Please stiffen the flange on top of our gantry's column. The flange is 30 mm thick and overhangs the column's two side walls by 130 mm. M20 bolts pass through it 75 mm out from the wall, most of them at a pitch of 240 mm, and each may pull with 25 kN as the boom tries to tip.

Five stiffeners go under the overhang on each side, at a pitch of 240 mm and clear of the bolts, and spanners must still reach the nuts. The wall isn't a rectangle: its front edge leans back by 360 mm over 782 mm of height, measured down from the flange. The foremost stiffener stands 110 mm behind that edge's top corner. The wall is 12 mm steel, and the column is never taken apart. That makes 1,200 a year.

A triangular rib turns each bolt's pull into bending in its own plane. I cut it from 12 mm S235, the same thickness as the wall it is welded to.

The leaning edge sets the depth. At the middle of the foremost rib the wall ends 110 x 782 / 360 = 239 mm down, but the rib's front face stands 6 mm further forward, where the wall ends 104 x 782 / 360 = 226 mm down. A rib 240 deep would hang 14 mm past the edge there, with nothing to weld to. I drew all ten alike, 210 deep, which leaves room for a 5 mm weld round the tip.

The weld between flange and wall runs through the inner corner, and would keep a square rib from seating. So that corner is cut off by 15 mm at 45 degrees.

At the wall 195 mm of depth are left, and one bolt gives 25,000 x 75 / (12 x 195² / 6) = 25 MPa, which is low.

The rib reaches 122 mm out, 8 short of the flange's edge, which leaves a ledge for the weld. Both tips are cut blunt, 15 mm wide, because a sharp point would burn away under the torch. The cut edges are broken by 0.3 mm for the paint and for hands.

The part in FreeCAD (millimetres):

```python
"""Head rib."""

import FreeCAD as App
import Part
from FreeCAD import Vector

EDGE_BREAK = 0.3  # on the cut edges that hands and cables meet, where a piece is too large to tumble
COLUMN_WALL = 12

points = [(15, 0), (0, -15), (0, -210), (15, -210), (122, -15), (122, 0)]  # the inner corner clears the weld between flange and wall
outline = Part.makePolygon([Vector(x, y, 0) for x, y in points + points[:1]])
blank = Part.Face(outline).extrude(Vector(0, 0, COLUMN_WALL))

# all edges of the top and bottom faces
edges = [e for e in blank.Edges if abs(e.CenterOfMass.z - COLUMN_WALL / 2) > 1]
piece = blank.makeChamfer(EDGE_BREAK, edges)

result = piece
Part.show(result)
```
